In a laser head, the fibre socket must shift 1 mm each way front to back (y) on a slide whose datum is the fibre's axis and the flat floor that it runs on. The aluminium way over that floor is 44 mm wide, 60 mm long and 9.5 mm high with 3.5 mm corners, and its roof, whose top lies 13 mm above the floor, has a 40.5 mm hole; a screw pushes at the front, 5.5 mm up, against two 6 mm springs at x = ±15, 5.4 mm up, which reach from y = 30 to y = 13 and give 80 N together, while a face seal of 34 mm bore in the floor rubs underneath. A 50 mm collar with a 30 mm bore, 10 mm deep, sits at height 22 mm and is held down by four M5 set screws with 3.5 mm points at height 27.5 mm; the light inside widens to 18.6 mm at the floor, and 150 slides are needed a year.

Brass runs well on anodised aluminium, and 150 a year suits milling from bar, with the spigot turned afterwards.

The foot is 43.94 x 58 x 9.4 mm. That leaves 0.06 mm of side play to keep the fibre straight, 0.1 mm in height, and 1 mm at each end, so the way's walls are the stops. The 38 mm neck still clears the roof's hole by 0.25 mm at full travel.

Two flat-bottomed holes, 6.4 mm wide and 16 mm deep, take the springs. The collar fits a 29.97 mm spigot with a 26.5 mm waist. The waist's upper 45° flank lies 0.7 mm lower than the set screws' points would need, so tightening them draws the collar down onto the neck.

The light passes a 20 mm bore, opened to 26 mm over the lowest 10 mm. The seal keeps 3 mm of flat inside it at full travel. A groove in the spigot's end seals the collar.

The model, in OpenSCAD:

```openscad
// Socket slide.

$fn = 96;
eps = 0.01;

FIBRE_TRAVEL = 1;
PLAY = 0.1;  // of sliding faces, off the inner piece; it leaves room for their anodising
SEAT_PLAY = 0.06;
PILOT_PLAY = 0.03;
GROOVE_W = 2;
GROOVE_DEPTH = 1.2;
FOOT_W = 44;
FOOT_L = 58;
FOOT_T = 9.5;
FOOT_CORNER = 3.5;
FOOT_SPRING_X = 15;
FOOT_SPRING_Z = 5.4;
NECK_D = 38;
NECK_TOP = 22;
SPIGOT_D = 30;
SPIGOT_H = 10;
SPIGOT_WAIST = 26.5;
SPIGOT_SEAL = 22;
DRAW_IN = 0.7;  // the collar's screws bear on a 45 degree flank, and have this far left to go before their points meet the waist
SET_SCREW_POINT = 3.5;  // flat point of ISO 4026, M5
SOCKET_BORE = 26;
SOCKET_BORE_H = 10;
SOCKET_THROAT = 20;
COLLAR_SCREW_Z = 5.5;
SPRING_FITTED = 17;
SPRING_HOLE = 6.4;

SPIGOT_TOP = NECK_TOP + SPIGOT_H;
spigot = SPIGOT_D - PILOT_PLAY;
waist = NECK_TOP + COLLAR_SCREW_Z;
waist_top = waist + SET_SCREW_POINT / 2 - DRAW_IN;
waist_bottom = waist - SET_SCREW_POINT / 2;
flank = (spigot - SPIGOT_WAIST) / 2;
SOCKET_SLIDE_OUTSIDE = [
    [SPIGOT_D - 1, SPIGOT_TOP],
    [spigot, SPIGOT_TOP - 0.5],
    [spigot, waist_top + flank],
    [SPIGOT_WAIST, waist_top],
    [SPIGOT_WAIST, waist_bottom],
    [spigot, waist_bottom - flank],
    [spigot, NECK_TOP],
    [NECK_D, NECK_TOP],
    [NECK_D, FOOT_T - PLAY - eps]
];

module foot() {
    linear_extrude(FOOT_T - PLAY)
        offset(r = FOOT_CORNER)
            square([FOOT_W - SEAT_PLAY - 2 * FOOT_CORNER, FOOT_L - 2 * FOOT_CORNER], center = true);
}

// Revolves [diameter, z] points about z.
module turn(profile) {
    rotate_extrude()
        polygon([for (p = profile) [p[0] / 2, p[1]]]);
}

module seal_groove(seal, z, depth = GROOVE_DEPTH, width = GROOVE_W) {
    translate([0, 0, z - depth])
        linear_extrude(depth + eps)
            difference() {
                circle(seal / 2 + width);
                circle(seal / 2);
            }
}

// Springs stand on flat floors.
module spring_holes() {
    for (x = [-FOOT_SPRING_X, FOOT_SPRING_X])
        translate([x, FOOT_L / 2 + eps, FOOT_SPRING_Z])
            rotate([90, 0, 0])
                cylinder(d = SPRING_HOLE, h = SPRING_FITTED - FIBRE_TRAVEL + eps);
}

difference() {
    union() {
        foot();
        turn(concat([[0, SPIGOT_TOP]], SOCKET_SLIDE_OUTSIDE, [[0, FOOT_T - PLAY - eps]]));
    }
    translate([0, 0, -eps])
        cylinder(d = SOCKET_THROAT, h = SPIGOT_TOP + 2 * eps);
    translate([0, 0, -eps])
        cylinder(d = SOCKET_BORE, h = SOCKET_BORE_H + eps);
    seal_groove(SPIGOT_SEAL, SPIGOT_TOP);
    spring_holes();
}
```
